This part holds a busbar bracket on an earthed 35 mm rail and bonds it to the rail. Zero is the rail's middle at its top face; plus is toward the busbar.

- Rail: 34.7 to 35.3 wide, lips 1 thick, panel 7.5 below; stay 1 clear. Grip the plus lip firmly.
- Arm: 10 wide, underside at height 16, starting at -4.5, with 3.1 holes at -0.3 and +15.7. It brings 20 N down at +65.
- Latch spring, 7.6 wide, top at 13.1, catches the minus lip. It pivots on tabs 1 high, 0.6 thick and 10 across at (-15.5, 7.5). Back tabs at (-18.6, 2.6) push toward minus. It must stay in off the rail, and needs 0.5 overtravel to snap.
- A 3.5 screwdriver from above must reach the spring at (-16, 2).

Width 12 at most. We need 50,000 a year; our dies cannot fold across openings.

The arm needs a flat top and the spring needs two walls, so the foot is an inverted U, stamped from 1 mm DC01 and 10 wide. The 35.4 recess takes the widest rail.

Each wall grips the plus lip between a hook and a finger that stand 0.92 apart, so a 1 mm lip forces them open. The hook's 25° lead-in lets the foot go on tilted. I estimate 75 N per finger: 75 × 6.2 / 0.96 = 484 MPa at the root, too much for soft DC01, so the part is carbonitrided. A nub 0.15 above the finger limits its bending. No punch that thin lasts in 1 mm sheet, so this gap is laser-cut in the flat blank. Tin keeps the surface conductive.

A winding cut-out in each wall gives the spring a pocket for its pivot tabs and a ledge under its back tabs. The walls stand 0.5 above the rail for the overtravel. The screwdriver window crosses both folds, so it is broached after folding. The two 3 mm holes in the top and the round wall holes have no function here.

The model, in build123d:

```python
"""Foot. Lengths count from its nose, 27.3 to the minus side of the rail's middle; heights from the rail's top face."""

from math import radians, tan
from build123d import *

LENGTH, WIDTH = 101.3, 10
SHEET, SHEET_R = 1, 0.75  # thickness, inside radius
FOLD = SHEET + SHEET_R
RAIL_W = 35
RAIL_T = 1
RAIL_X = 27.3
THROAT_X = RAIL_X + RAIL_W / 2  # the hooked edge lies in the hooks' throats
RECESS = 35.4  # the foot's recess takes the widest rail, 35.3
FOOT_L, FOOT_H, NOSE_DROP, HOOK_DROP, HOOK_REACH = 48, 16, 6, 4.5, 2.5
SOLE_Z = 0.5  # the latch carries the nose; it can be pressed this much further, so that the catch snaps under the lip
PINCH = 0.08  # finger and hook are drawn free, this much closer than the lip is thick: some 150 N
LAND, LAND_Z, HOOK_SLOPE = 1, PINCH / 2 - RAIL_T, 25  # the hook's level top, and its lead-in
FINGER_Z = 2.5
NUB_GAP = 0.15
WINDOW_X, WINDOW_L, WINDOW_R = 17.6, 5.4, 0.5
SPARE_XS, SPARE_D = (3, 11), 3
WALL_HOLES, WALL_HOLE_D = [(19.1, 7.6), (39, 7.6)], 3.1
NOSE = [(0, FOOT_H, 0), (0, 9.5, 1), (5.7, -NOSE_DROP, 1), (9.3, -NOSE_DROP, 0.6)]
LATCH_SLOT = [  # a ledge for the latch's back tabs, a pocket for its front tabs
    (THROAT_X - RECESS, 0.6, 1), (9.1, 2, 0.3), (8.2, 2, 0.3), (8.2, 4.6, 3),
    (9.4, 8.1, 0.6), (12.4, 8.1, 0.55), (12.4, 6.9, 0.55), (10.3, 6.9, 0.5),
    (10.3, 4.5, 1), (11.7, 2.7, 1), (11.7, SOLE_Z, 0.5)]
SOLE = [(15, SOLE_Z, 0), (35.5, SOLE_Z, 0)]
FINGER = [(41.6, -PINCH / 2, 0), (42.8, -PINCH / 2, 1), (42.8, FINGER_Z, 1)]  # the earth contact, on top of the lip
LEVEL_SLOT = [(40.5, FINGER_Z, 0), (35.2, 2.9, 0.8), (35.3, 4.8, 0.8), (39.9, 4.5, 1), (40.8, FINGER_Z + NUB_GAP, 0.8)]
UPRIGHT_SLOT = [(42.4, FINGER_Z + NUB_GAP, 0.8), (41.7, 9.7, 0.8), (43.5, 9.9, 0.8)]
HOOK = [  # swinging the nose down levers the finger onto the lip, which lies on the hook's land
    (THROAT_X, 0, 0), (THROAT_X, LAND_Z, 0.2), (THROAT_X - LAND, LAND_Z, 1),
    (THROAT_X - HOOK_REACH, LAND_Z - (HOOK_REACH - LAND) * tan(radians(HOOK_SLOPE)), 0.5),
    (THROAT_X - HOOK_REACH, -HOOK_DROP, 1)]
HEEL = [(FOOT_L, -HOOK_DROP, 1.2), (FOOT_L, FOOT_H, 0)]
FOOT_RIVET_XS = (27, 43)
HOLE_D = 3.1


def channel(corners, web_up):
    """A U of sheet along x, both walls cut to the same outline."""
    with BuildPart() as part:
        with BuildSketch(Plane.XZ):
            with BuildLine():
                FilletPolyline([c[:2] for c in corners], radius=[c[2] for c in corners], close=True)
            make_face()
        extrude(amount=WIDTH / 2, both=True)
        with BuildSketch(Plane.YZ) as section:
            with Locations((0, corners[0][1])):
                RectangleRounded(WIDTH, 2 * FOOT_H, FOLD, align=(Align.CENTER, Align.MAX if web_up else Align.MIN))
            offset(section.face(), -SHEET, mode=Mode.SUBTRACT)
        extrude(amount=LENGTH, mode=Mode.INTERSECT)
    return part.part


with BuildPart() as foot:
    add(channel(NOSE + LATCH_SLOT + SOLE + FINGER + LEVEL_SLOT + UPRIGHT_SLOT + HOOK + HEEL, web_up=True))
    with BuildSketch(Plane.XZ):
        with Locations(WALL_HOLES):
            Circle(WALL_HOLE_D / 2)
        with Locations((WINDOW_X, FOOT_H)):
            RectangleRounded(WINDOW_L, 2 * FOLD, WINDOW_R)
    extrude(amount=WIDTH, both=True, mode=Mode.SUBTRACT)
    with Locations([(x, 0, FOOT_H) for x in SPARE_XS]):
        Hole(SPARE_D / 2)
    with Locations([(x, 0, FOOT_H) for x in FOOT_RIVET_XS]):
        Hole(HOLE_D / 2)

result = foot.part
```
